- Closes the hand opening in a robot's hollow lower arm, and carries a cable clamp on its inside.
- Datum: the opening's centre in the milled seat, with x across the arm and y along it.
- Seat: 140 × 196 mm, corners of 18 mm; opening 96 × 150 mm.
- A foam gasket lies in a rebate round the opening and stands 1 mm proud until the cover is down.
- Four M6 threads in the seat at (±58, ±85).
- Clamp bracket: its foot lies flat against the inside, with two M6 screws at (12, 0) and (28, 0), whose nuts sit on the cover's outside. It holds a cable bundle that twists as the arm moves.
- Dust and splashes outside. Opened for cable service.
- 1,000 a year.

This is a flat cover with light loads, so it is laser cut from 3 mm DC01 sheet and powder coated. It needs no bends: the seat is flat, and the gasket's squeeze is set by the rebate when the sheet meets the metal.

The outline is 138 × 194 mm with 17 mm corners. That is 1 mm inside the seat all round, so no edge stands out to catch scale or sleeves.

Four 7 mm holes at (±58, ±85) give the M6 screws 0.5 mm of play to each side. That takes up the spread between cast arm and sheet. Two 6.6 mm holes at (12, 0) and (28, 0) take the bracket's screws. With two of them, the bracket can't turn when the cable bundle twists. Both lie well inside the opening, clear of the gasket.

That also means that the gasket doesn't seal them. Each leaves a gap of 0.3 mm round its screw, and if the screws were fitted dry, splashes and fine dust could creep in under the plain nuts outside. So both screws are set in liquid sealant when the bracket is fitted: in the hole, on the thread and under the nut. Cable service doesn't disturb it, as the cover comes off by its four outer screws with the bracket still on. If the bracket itself is ever taken off, its screws are cleaned and sealed afresh.

The model, in build123d:

```python
"""Arm hatch."""

from build123d import *

CLEARANCE = {4: 4.5, 5: 5.5, 6: 6.6, 8: 9, 10: 11, 12: 13.5, 16: 17.5, 20: 24}
COVER_THICK = 3
BRACKET_HOLES = [(22, 0), (38, 0)]


def face(way, x=0, y=0, z=0):
    """A plane through a point that looks along an axis, out of the metal."""
    normal = [(1 if way[0] == "+" else -1) * (way[1] == axis) for axis in "XYZ"]
    return Plane((x, y, z), (0, 1, 0) if way[1] == "X" else (1, 0, 0), normal)


def spots(on, points):
    return [Plane(on.from_local_coords(tuple(point)), on.x_dir, on.z_dir) for point in points]


def bracket_bolts(seats):
    return [hole for seat in seats for hole in spots(seat, BRACKET_HOLES)]


HATCH_POINTS = [(x, y) for x in (-58, 58) for y in (-85, 85)]
HATCH_BRACKET = Plane((-10, 0, 0), (1, 0, 0), (0, 0, -1))  # inside the hatch
CUT = Mode.SUBTRACT


def outline(on, points):
    """A sketch through corners (x, y) or (x, y, radius)."""
    if sum(a[0] * b[1] - a[1] * b[0] for a, b in zip(points, [*points[1:], points[0]])) < 0:
        points = points[::-1]
    with BuildSketch(on) as sketch:
        Polygon(*[point[:2] for point in points], align=None)
        for x, y, radius in (point for point in points if len(point) == 3 and point[2]):
            fillet(sketch.vertices().sort_by_distance((x, y, 0))[0], radius)
    return sketch.sketch


def oblong(x0, x1, y0, y1, radius=0):
    return [(x0, y0, radius), (x1, y0, radius), (x1, y1, radius), (x0, y1, radius)]


def centred(width, height, radius=0):
    return oblong(-width / 2, width / 2, -height / 2, height / 2, radius)


def pad(on, points, depth, edge=0, mode=Mode.ADD, draft=0):
    """Extrudes an outline along its plane's normal; edge rounds both rims, and draft narrows the far one."""
    with BuildPart(mode=Mode.PRIVATE) as lump:
        extrude(outline(on, points), depth, dir=on.z_dir, taper=draft)
        if edge:
            fillet(lump.faces().filter_by(on).edges(), edge)
    add(lump.part, mode=mode)


def plan(points, z0, z1, edge=0, mode=Mode.ADD, draft=0):
    """A pad drawn from above (x, y)."""
    pad(face("+Z", z=z0), points, z1 - z0, edge, mode, draft)


def revolved(places, profile):
    with BuildPart(mode=Mode.PRIVATE) as lump:
        revolve(outline(Plane.XZ, profile), Axis.Z)
    return [on.location * lump.solid() for on in (places if isinstance(places, list) else [places])]


def turned(places, profile, mode=Mode.ADD):
    """Revolves a profile of (radius, height) about the normal of a plane, or of each of several."""
    add(revolved(places, profile), mode=mode)


def barrel(places, diameter, z0, z1, edge=0, mode=Mode.ADD):
    turned(places, [(0, z0), (diameter / 2, z0, edge), (diameter / 2, z1, edge), (0, z1)], mode)


def pierce(places, diameter, reach):
    """Plain holes that run as far to each side of their planes."""
    barrel(places, diameter, -reach, reach, mode=CUT)


with BuildPart() as part:
    plan(centred(138, 194, 17), 0, COVER_THICK)
    pierce(spots(Plane.XY, HATCH_POINTS), 7, COVER_THICK)
    pierce(bracket_bolts([HATCH_BRACKET]), CLEARANCE[6], COVER_THICK)  # inside the gasket's ring: their screws are set in sealant

result = part.part
```
